- Connects two 18650 cells in series at one end of a drone's battery pack.
- The cells lie side by side, axes 18.7 mm apart, one with its flat negative end and the other with its positive cap toward this part. Both contact faces are in one plane.
- The cap is 8 mm across. An insulating paper ring, flush with it, covers the can's rim around it.
- Behind that plane there is 0.45 mm of room before the case.
- Current: 5.2 A in a hover, 14 A at most.
- A thin balancing wire is soldered to the middle of the lower edge, not to the outer face, and leads away between the cells.
- It must be joined to the cells without heating them through, and stay joined under vibration.
- 500,000 a year.

Spot welding heats a cell for only milliseconds, so the link is made for that: nickel-plated steel strip, which welds easily where copper would carry the heat away. It is blanked in one stroke of a simple die, as it has no holes to pierce.

Thickness is 0.3 mm, which leaves at least 0.15 mm to the case. At 6 mm wide the strip stays on the 8 mm cap, and its section is 1.8 mm². Over 18.7 mm that is 0.13 x 18.7/1.8 = 1.35 mΩ, and the slots at its ends add 2 x 0.13 x 3 x (1/1.5 - 1/1.8) = 0.09 mΩ. The 1.44 mΩ cost 0.04 W in a hover and 0.28 W at 14 A.

It is 24.7 mm long, so that it runs 3 mm past each cell's axis. Each end has a slot 1 mm wide and 6 mm long, open at the strip's end, with a weld on either side of it at the cell's axis. The slot parts the welding current between the two spots, so that it goes through the cell's end and not straight through the strip from one electrode to the other. A 1.5 mm round hole fails in this: it leaves at least 2.25 mm of strip on both sides, and much of the current runs round it. The slot leaves only the way round its inner end, some 7 mm from weld to weld. The same stroke cuts it. Corners are rounded by 1.5 mm, which keeps them on the cap: they reach 3.6 mm from its axis, where square ones would reach 4.2 mm. The long edges do cross the paper ring, so the strip is laid with its burrs away from the cells, lest they cut it.

CAD program (build123d, mm):

```python
"""Cell link."""

from build123d import *

CUT = Mode.SUBTRACT
CELL_Y = 9.35
STRAP_T = 0.3
STRAP_W = 6
WELD_SLOT = (6, 1)  # length from the strip's end, and width


def strap_outline(length):
    """A busbar; the slot in each end lies between two spot welds."""
    with BuildSketch() as strap:
        RectangleRounded(length, STRAP_W, 1.5)
        with Locations((-length / 2, 0), (length / 2, 0)):  # half of each slot lies beyond the strip
            SlotOverall(2 * WELD_SLOT[0], WELD_SLOT[1], mode=CUT)
    return strap.sketch


with BuildPart() as link:
    extrude(strap_outline(2 * CELL_Y + STRAP_W), STRAP_T)

result = link.part
```
